- The moving plate of a hand-set stage: ±12.5 mm along Y, without play. 2 a year.
- Datum: stage centre; Z from the fixed base's underside. The base's top is at z 6, and at 5.6 beyond x ±23.
- Two roller guides, 18 x 8 x 50, centred at x ±23, tops at z 14. Their outer rails have M4 threads at (±28.5, ±12.5). Each guide may be 0.3 under width.
- A column stands on it at z 20, with M4 screws at (±36, ±25), and hooks over its side at x 40.
- A micrometer tip pushes towards −Y at (0, 41.5, 10), mid-travel.
- Two return springs, 23 N together, run at x ±7, z 10, from fixed pins at y 21.5 to pins 60 mm away, at y −38.5. These are 3.04 mm thick and are pressed into the moving plate.
- Stops on the base: a post face at y 57.5, and a 5 mm pin at (0, 21.5).
- An M3 lock screw enters either side at y 0, z 10.
- The front end takes a cover: M3 at x ±26, z 17.
- Load: 35 N down, 2.5 N·m tipping. Splashes.

Zero play with guides of uncertain width settles the shape. The slide is milled from 6061-T6 plate, 80 x 90, with both rail seats cut in one set-up so that they lie in one plane.

A channel leaves a skirt down each side. The +X skirt's inner face, at x 32, is the shoulder for one rail. The other skirt stands 0.3 mm off its rail, and two M3 set screws in it push that rail inwards. Since it closes up for both guides, it may move 0.6 mm. Its screw holes are therefore 5.2 mm with 8.8 mm counterbores; the fixed rail has 4.5 mm holes with 8 mm counterbores.

The skirts stop at z 6.5, 0.9 mm above the base beneath them. They also give the column's M4 threads 13.5 mm of depth, where the 6 mm top plate would give less than half.

A reamed hole at y 39 takes a 5 mm hardened dowel, so the micrometer doesn't dent aluminium. The rear end is at y 45 and meets the post after 12.5 mm.

The model, in build123d:

```python
"""Cross slide."""

import math
from collections import namedtuple
from build123d import *

PITCH = {2.5: 0.45, 3: 0.5, 4: 0.7, 5: 0.8, 6: 1.0, 8: 1.25}
TAP_DRILL = {2.5: 2.05, 3: 2.5, 4: 3.3, 5: 4.2, 6: 5.0, 8: 6.8}
CLEARANCE = {2.5: 2.9, 3: 3.4, 4: 4.5, 5: 5.5, 6: 6.6, 8: 9.0}
COUNTERBORE = {3: 6.0, 4: 8.0, 5: 9.5, 6: 11.0}
BUTTON_HEAD = {2.5: (4.7, 1.4), 3: (5.7, 1.65), 4: (7.6, 2.2), 8: (14.0, 4.4)}
SINK = 2.24  # ISO 10642 head, in diameters
DRILL_POINT = 140
REAM_STOCK = 0.2
PRESS = 0.03  # holes for dowels are reamed this much under size
X, Y, Z = Vector(1, 0, 0), Vector(0, 1, 0), Vector(0, 0, 1)
TRAVEL = 12.5  # each way from the middle
GUIDE_H = 8
GUIDE_W = 18
GUIDE_HOLES = 25
GUIDE_EDGE = 3.5
GUIDE_AT = 23
GUIDE_OUT = GUIDE_AT + GUIDE_W / 2
OUTER_HOLES = (2 * (GUIDE_OUT - GUIDE_EDGE), GUIDE_HOLES)
RELIEF = 0.5
PRELOAD_GAP = 0.3
GUIDE_UNDER = 0.3  # a guide may be this much under its width
RAIL_FLOAT = 2 * GUIDE_UNDER  # the preloaded rail closes up for both guides, and has this much play each way at its screws
PIN_D = 3
ANVIL_D = 5
SPRING_AT = 7
SPRING_SPAN = 60
STEM_L = 10
SPINDLE_OUT = 26
CROSS_W, CROSS_L, CROSS_H, CROSS_SEAT = 80, 90, 20, 6
CROSS_AXIS = CROSS_SEAT + GUIDE_H / 2
POST_Y = CROSS_L / 2 + TRAVEL
CROSS_ANVIL = POST_Y + STEM_L - SPINDLE_OUT - ANVIL_D / 2
CROSS_PINS = CROSS_ANVIL - TRAVEL - ANVIL_D
BUTTON_SEAT = 2.5
COVER_SCREWS = 52
COVER_SCREW_Z = 17
COLUMN_HOLES = (72, 50)
Holes = namedtuple("Holes", "kind size at into depth blind seat pitch", defaults=[False, 0, None])


def drilled(d, at, into, depth):
    return Holes("drilled", d, at, into, depth)


def flat_bottomed(d, at, into, depth):
    return Holes("flat", d, at, into, depth, True)


def reamed(d, at, into, depth, blind=False):
    return Holes("reamed", d, at, into, depth, blind)


def tapped(m, at, into, depth, blind=False):
    return Holes("tapped", m, at, into, depth, blind, pitch=PITCH[m])


def counterbored(m, at, into, depth, seat):
    return Holes("counterbored", m, at, into, depth, seat=seat)


def pilot(h):
    """Diameter and full depth of the first drill of a hole."""
    if h.kind == "tapped":
        return TAP_DRILL[h.size], h.depth + 2 * h.pitch * h.blind
    if h.kind == "reamed":
        return round(h.size - REAM_STOCK, 1), h.depth + 0.8 * h.blind
    return CLEARANCE[h.size] if h.kind.startswith("counter") else h.size, h.depth


def cut_holes(holes):
    """Cuts a list of holes into the part that is being built."""
    foot = dict(align=(Align.CENTER, Align.CENTER, Align.MIN), mode=Mode.SUBTRACT)
    for h in holes:
        d, depth = pilot(h)
        mouths = [Plane(origin=p, z_dir=h.into) for p in h.at]
        with Locations(*mouths):
            Cylinder(d / 2, depth, **foot)
            if h.kind in ("tapped", "reamed"):
                Cylinder(h.size / 2, h.depth, **foot)
            if h.kind == "counterbored":
                Cylinder(COUNTERBORE[h.size] / 2, h.seat, **foot)
            if h.kind == "countersunk":
                Cone(SINK * h.size / 2, d / 2, (SINK * h.size - d) / 2, **foot)
        if h.blind and h.kind != "flat":
            with Locations(*[m.offset(depth) for m in mouths]):
                Cone(d / 2, 0, d / 2 / math.tan(math.radians(DRILL_POINT / 2)), **foot)


def corners(a, b=None):
    """The four corners of a centred rectangle or square."""
    return [(i * a / 2, j * (b or a) / 2) for i in (-1, 1) for j in (-1, 1)]


def pair(a):
    return (-a / 2, a / 2)


def block(x, y, z, mode=Mode.ADD):
    """A box between two limits on each axis, in the part that is being built."""
    with Locations((sum(x) / 2, sum(y) / 2, sum(z) / 2)):
        Box(abs(x[1] - x[0]), abs(y[1] - y[0]), abs(z[1] - z[0]), mode=mode)


CROSS_SLIDE_PINS = [(x, CROSS_PINS - SPRING_SPAN) for x in (-SPRING_AT, SPRING_AT)]
SKIRT_Z, SLIDE_SEAT = CROSS_SEAT + RELIEF, CROSS_SEAT + GUIDE_H
SKIRT_T = CROSS_W / 2 - GUIDE_OUT
COVER_SCREW_AT = [(x, COVER_SCREW_Z) for x in pair(COVER_SCREWS)]
CROSS_PRELOAD_AT = [(x, y, CROSS_H) for x, y in corners(*OUTER_HOLES) if x < 0]
CROSS_PRELOAD_HOLES = [
    drilled(4 + 2 * RAIL_FLOAT, CROSS_PRELOAD_AT, -Z, CROSS_H - SLIDE_SEAT),
    flat_bottomed(round(BUTTON_HEAD[4][0] + 2 * RAIL_FLOAT, 1), CROSS_PRELOAD_AT, -Z, BUTTON_SEAT),
]
CROSS_SLIDE_HOLES = [
    counterbored(4, [(x, y, CROSS_H) for x, y in corners(*OUTER_HOLES) if x > 0], -Z, CROSS_H - SLIDE_SEAT, BUTTON_SEAT),
    tapped(4, [(x, y, CROSS_H) for x, y in corners(*COLUMN_HOLES)], -Z, CROSS_H - SKIRT_Z),
    reamed(PIN_D, [(x, y, CROSS_H) for x, y in CROSS_SLIDE_PINS], -Z, CROSS_H - SLIDE_SEAT),
    reamed(ANVIL_D - PRESS, [(0, CROSS_ANVIL, CROSS_H)], -Z, CROSS_H - SLIDE_SEAT),
    tapped(3, [(-CROSS_W / 2, y, CROSS_AXIS) for y in (0, *pair(GUIDE_HOLES))], X, SKIRT_T),
    tapped(3, [(CROSS_W / 2, 0, CROSS_AXIS)], -X, SKIRT_T),
    tapped(3, [(x, -CROSS_L / 2, z) for x, z in COVER_SCREW_AT], Y, 6, blind=True),
]

with BuildPart() as p:
    block(pair(CROSS_W), pair(CROSS_L), (SKIRT_Z, CROSS_H))
    block((-GUIDE_OUT - PRELOAD_GAP, GUIDE_OUT), pair(CROSS_L), (SKIRT_Z, SLIDE_SEAT), Mode.SUBTRACT)
    block(pair(2 * GUIDE_AT), pair(CROSS_L), (SLIDE_SEAT, SLIDE_SEAT + RELIEF), Mode.SUBTRACT)
    cut_holes(CROSS_SLIDE_HOLES + CROSS_PRELOAD_HOLES)

result = p.part
```
